We need the fixed axle for an idler gear inside a robot's greased gear chamber. All heights are from the chamber's floor.

The floor has a 25 mm hole, 18 deep, with a 40 mm recess, 2 deep, round its mouth. The chamber's cover lies at 54 and has a 25 mm hole, 13 deep. The axle is dropped in from above, and the cover goes on last.

The gear runs on two ball bearings, 25 mm bore, from 5 to 20 and from 22 to 37. They are pressed on, and their inner rings must not turn. A loose spacer fills the space from 37 to 54.

Both neighbouring gears push the idler the same way, with 5.6 kN together at the motor's peak, in either direction. Quantity: 60 a year, one per robot.

A pin held only in the floor would lean under load and spoil the tooth contact, so this one reaches into both holes. It runs from -17 to 66. Between the middles of its seats, 69.5 mm apart, 5.6 kN bends it with about 97 N m, which is 63 MPa in a 25 mm section. Quenched and tempered 42CrMo4 takes that in both directions.

It is turned from bar. A collar, 32 mm across, sits on the bottom of the floor's recess and ends at 5, where it carries the lower bearing's inner ring. The pin therefore needs no thread or clip: the spacer and the cover keep the stack in place.

Only the length from 5 to 37 is ground, to 25.012 mm, for a light press in the bearings. Both ends are 24.97 mm, so that the bearings slide easily down to their seat and the pin enters its holes by hand.

The model, in build123d:

```python
"""Idler pin. Heights here are from the underside of the robot's foot: the chamber's floor lies at 296."""

import math
from build123d import *

SLIP = 0.03
LEAD_IN = 1
BALL_FIT = 0.012  # interference of a ball bearing's ring, as k5 and M6 give it
CHAMBER_Z = (296, 350)
GEAR1_Z = (301, 333)
COUNTERSINK = 26.9  # ISO 10642 M12


def outline(*points):
    """A face through corners (u, v) or (u, v, radius); a negative radius is a chamfer."""
    spots, arcs = [Vector(*p[:2]) for p in points], []
    for k, p in enumerate(points):
        here = spots[k]
        if len(p) == 2:
            arcs.append((here,))
            continue
        a, b = (spots[k - 1] - here).normalized(), (spots[(k + 1) % len(spots)] - here).normalized()
        if p[2] < 0:
            arcs.append((here - a * p[2], here - b * p[2]))
            continue
        half = math.acos(a.dot(b)) / 2
        arcs.append((here + a * (p[2] / math.tan(half)), here + (a + b).normalized() * (p[2] / math.sin(half) - p[2]), here + b * (p[2] / math.tan(half))))
    edges = []
    for arc, following in zip(arcs, arcs[1:] + arcs[:1]):
        if len(arc) > 1:
            edges.append(Edge.make_three_point_arc(*arc) if len(arc) == 3 else Edge.make_line(*arc))
        edges.append(Edge.make_line(arc[-1], following[0]))
    face = Face(Wire(edges))
    return face if face.normal_at().Z > 0 else -face


def section(*points):
    """Half the cut through a round piece, corners (r, z) or (r, z, radius), ready to be revolved about z."""
    return Plane.XZ * outline(*points)


def lathed(*points):
    with BuildPart() as body:
        revolve(section(*points), Axis.Z)
    return body.part


def cut(table):
    """Takes the holes of a table out of the piece that is being built."""
    for holes in table:
        points, top = [(0, 0)], 0
        for d, deep in holes.steps:
            point = 0.6 * (points[-1][0] - d / 2) if top and holes.kind == "clamp" else 0
            points += [(d / 2, -top - point), (d / 2, -deep)]
            top = deep
        if holes.kind in ("bore", "countersink"):
            r = holes.steps[0][0] / 2
            edge = LEAD_IN if holes.kind == "bore" else COUNTERSINK / 2 - r
            points[1:2] = [(r + edge, 0), (r, -edge)]
        tool = lathed(*points, (0, -top))
        with Locations(*holes.places):
            add(tool, mode=Mode.SUBTRACT)


def idler_pin_outline():
    r, journal, z0, z1 = (25 - SLIP) / 2, (25 + BALL_FIT) / 2, CHAMBER_Z[0] - 17, CHAMBER_Z[1] + 12
    return [(0, z0), (r - 1, z0), (r, z0 + 1), (r, CHAMBER_Z[0] - 2), (16, CHAMBER_Z[0] - 2), (16, GEAR1_Z[0]), (journal, GEAR1_Z[0]), (journal, GEAR1_Z[1]), (r, GEAR1_Z[1] + 1), (r, z1 - 1), (r - 1, z1), (0, z1)]


points = idler_pin_outline()
table = ()

with BuildPart() as piece:
    revolve(section(*points), Axis.Z)
    cut(table)

result = piece.part
```
